A pulse board carrying up to 3,000 V stands over an earthed steel floor, with only 10.5 mm between its underside and the steel. Our rule for bare copper at that voltage is 12.5 mm of air, so something must lie between them.

Measure from the board's front left corner. The board is 300 mm wide and 150 mm deep. It stands on six metal standoffs, 4.2 mm across, at 5, 150 and 295 mm to the right and 5 and 145 mm back. A nut, 7.9 mm across and 2 mm high, rises from the floor 15 mm to the right and 20 mm back. The M4 screw in it comes up from below and ends 1.7 mm above the nut, 3.7 mm above the floor.

The floor is flat from 2.6 mm ahead of the board. A case block stands 3 mm to the left of it, and air slots begin 3 mm behind it; these must stay open. No load falls on the part, but it must not feed a fire or shift when the instrument is carried. 300 a year.

The air gap is 2 mm short of the rule, and solder joints shorten it further. A sheet of solid insulation on the floor makes up for that without raising the board.

I use flame-retardant polycarbonate film, 0.5 mm thick. At roughly 15 kV/mm it withstands 0.5 × 15 = 7.5 kV, against 3 kV in use. It is cut flat, and an adhesive back holds it to the floor, so it needs no screws.

The film is 302 × 152 mm, 1 mm more than the board on every side. Apart from its holes, that covers the board's whole shadow and still leaves 2 mm to the case block and to the air slots, and 1.6 mm to the bend in the floor.

Six 5 mm holes drop over the standoffs with 0.4 mm to spare all round. One 10 mm hole clears the nut by 1 mm, so the film lies flat there. The screw in the nut leaves only 10.5 − 3.7 = 6.8 mm of air under the board. The standoffs are bare too, and so is the floor past the film, about 10.5 mm from the board's edge. High-voltage copper and its solder joints must therefore keep 12.5 mm, in a straight line, from the screw, the nut, the standoffs and the bare floor. For flat copper that means at least 6 mm in from the board's edge. The corners are rounded to 2 mm.

The part in CadQuery (millimetres):

```python
"""Insulator. Lies between the pulse board and the floor."""

import cadquery as cq

SIDES = (-1, 1)
FEET = [(side * 173, y) for side in SIDES for y in (75, 299)]
FILM_T = 0.5
STACK_AT, HV_BOARD = (-188, 55), (300, 150)  # the board's front left corner, from the middle of the case's front, as FEET are; the board's width and depth
STACK_HOLES = [(x, y) for x in (5, 150, 295) for y in (5, 145)]

result = (
    cq.Workplane("XY")
    .center(HV_BOARD[0] / 2, HV_BOARD[1] / 2)
    .rect(HV_BOARD[0] + 2, HV_BOARD[1] + 2)
    .extrude(FILM_T)
    .edges("|Z")
    .fillet(2)
    .faces(">Z")
    .workplane(origin=(0, 0, 0))
    .pushPoints(STACK_HOLES)
    .hole(5)
    .faces(">Z")
    .workplane(origin=(0, 0, 0))
    .pushPoints([(FEET[0][0] - STACK_AT[0], FEET[0][1] - STACK_AT[1])])
    .hole(10)
)
```
